Four M6 bolts hold a rectifier plate in front of the exciter core on an alternator's rotor. We need the distance piece that goes round each bolt, 4,000 a year.

The plate's face must stand 27 mm from the core's face, parallel to it. The bolts are 50 mm from the shaft's axis, and the rotor turns at 1,800 rpm. Farther out, the core's winding begins 60 mm from the axis, and the spacer may not touch it. Cooling air, sometimes damp, blows through.

The spacer only has to stand between two faces and take the bolt's clamping force, so a piece of steel tube is enough. Sawn to 27 mm, it needs no other machining.

A tube of 12 mm with a 2.5 mm wall has a bore of 7, which slips over an M6 bolt. Its ring of 75 mm² bears on core and plate. The outside stays 4 mm clear of the winding.

At 1,800 rpm its 16 g pull outward with 0.016 × 188.5² × 0.05 = 28 N. Friction under the tightened bolt holds that easily, so the spacer needs no seat in either face.

Mild steel would rust in damp air, so it is zinc plated.

The model, in OpenSCAD:

```openscad
// Carrier spacer, on its bolt's axis. z = 0 is the outer face of the 10 mm plate, under the bolt's head;
// the spacer reaches from the core's face at z = -37 to the plate's inner face at z = -10.

$fn = 96;

EXCITER = [640, 685];
DIODES_Z = 712;
CARRIER_T = 10;

SPACER = [12, 2.5];  // tube and wall

eps = 0.1;

module boss(start, end, d, bore) {
    translate([0, 0, start])
        difference() {
            cylinder(d = d, h = end - start);
            translate([0, 0, -eps])
                cylinder(d = bore, h = end - start + 2 * eps);
        }
}

boss(EXCITER[1] - DIODES_Z - CARRIER_T, -CARRIER_T, SPACER[0], bore = SPACER[0] - 2 * SPACER[1]);
```
